- Keeps spills off a bench centrifuge's motor, and doesn't turn.
- Heights count from the dish round the motor, radii from the shaft. A fixed collar, 46 mm across and 5.5 high, rings the motor opening.
- It sits on the motor's plate: flat top 29 x 20 mm, at height 8.2. At 9.5 mm radius, two opposite M3 threads in the motor are free (mouth at 7, 6 deep). Midway between them, two 5.5 mm screw heads reach 10.6. The motor's 10 mm boss stands through the plate, up to 9.5.
- A 3.2 mm shaft passes through. Above it turn a 9 mm hub head, from 14.5 up, and wider parts from 17. Tubes sweep outside a 45 degree cone, 78 mm across at the dish.
- The drive floats on mounts totalling 14 N/mm. Under a level 30 N push this part must land before the tube tips, about 2 mm above the dish.
- Water, 70% ethanol, 5 to 40 °C.
- 20,000 a year.

One rim serves as eave and stop. It hangs 1.2 mm above the dish, so it lands before the tube tips, and the sloping wall then still clears the collar by about 0.5 mm. The mounts carry 14 x 1.2 = 17 N by then, which leaves 13 N of a 30 N push for the rim. At 59 mm across, it drops water well outside the collar.

The 4.4 mm shaft hole leaves 0.6 mm all round. That is enough because the cover moves with the motor. A lip 0.5 mm high round the hole turns water away, and the hub head overhangs it.

Inside, a ring and two pillars, 3 mm tall, stand on the plate and hold the ceiling 0.6 mm above the plate's screw heads. The pillars have 3.3 mm holes for M3 screws into the free threads.

I mould it in ABS, which is light and stands water and brief ethanol wipes. Walls are about 2 mm, and everything inside has draft toward the open side, so a plain two-part mould makes it.

The part in CadQuery (millimetres):

```python
"""Motor cover. z = 0 is the rim's underside, 1.2 above the dish; DISH_Z and MOTOR_Z count from the bench."""

import math

import cadquery as cq

DISH_Z = 53
CLEAR_D = 3.3
MOTOR_Z = 60
MOTOR_HOLES = [(9.5 * math.cos(math.radians(a)), 9.5 * math.sin(math.radians(a))) for a in (45, 135, 225, 315)]  # two hold the plate, two the cover
PLATE_T = 1.2
COVER_GAP, COVER_R, COVER_TOP_R, COVER_H, COVER_WALL = 1.2, 29.5, 21.8, 12, 2
COVER_Z = DISH_Z + COVER_GAP
COVER_HOLE_R, COVER_LIP, COVER_RING_R = 2.2, 0.5, 13.6


def outline(points):
    """A sketch through (u, v) or (u, v, corner radius)."""
    corners = [p[:2] for p in points]
    sketch = cq.Sketch().polygon(corners + corners[:1])
    for u, v, radius in (p for p in points if len(p) == 3):
        sketch = sketch.vertices(cq.selectors.NearestToPointSelector((u, v, 0))).fillet(radius).reset()
    return sketch


def turned(points):
    """A body of revolution about z through (r, z)."""
    return cq.Workplane("XZ").placeSketch(outline(points)).revolve(360, (0, 0, 0), (0, 1, 0))


def make_motor_cover():
    under, seat, ring = COVER_H - COVER_WALL, MOTOR_Z + PLATE_T - COVER_Z, COVER_RING_R
    cover = turned([(COVER_R - 2.4, 0), (COVER_R, 0), (COVER_R - 0.1, 1.3, 0.6), (COVER_R - 1.3, 1.6), (COVER_TOP_R, COVER_H, 1.5), (COVER_HOLE_R + 2, COVER_H),
                    (COVER_HOLE_R + 1.5, COVER_H + COVER_LIP), (COVER_HOLE_R, COVER_H + COVER_LIP), (COVER_HOLE_R + 0.05, under),
                    (ring - 0.7, under), (ring - 0.6, seat), (ring + 0.6, seat), (ring + 0.7, under), (COVER_TOP_R - 1.1, under, 0.6)])
    post = turned([(0, seat), (4, seat), (4.1, under), (0, under)])
    hole = turned([(0, seat), (CLEAR_D / 2 + 0.1, seat), (CLEAR_D / 2, COVER_H), (0, COVER_H)])
    for x, y in MOTOR_HOLES[1::2]:
        cover = cover.union(post.translate((x, y, 0))).cut(hole.translate((x, y, 0)))
    return cover


result = make_motor_cover()
```
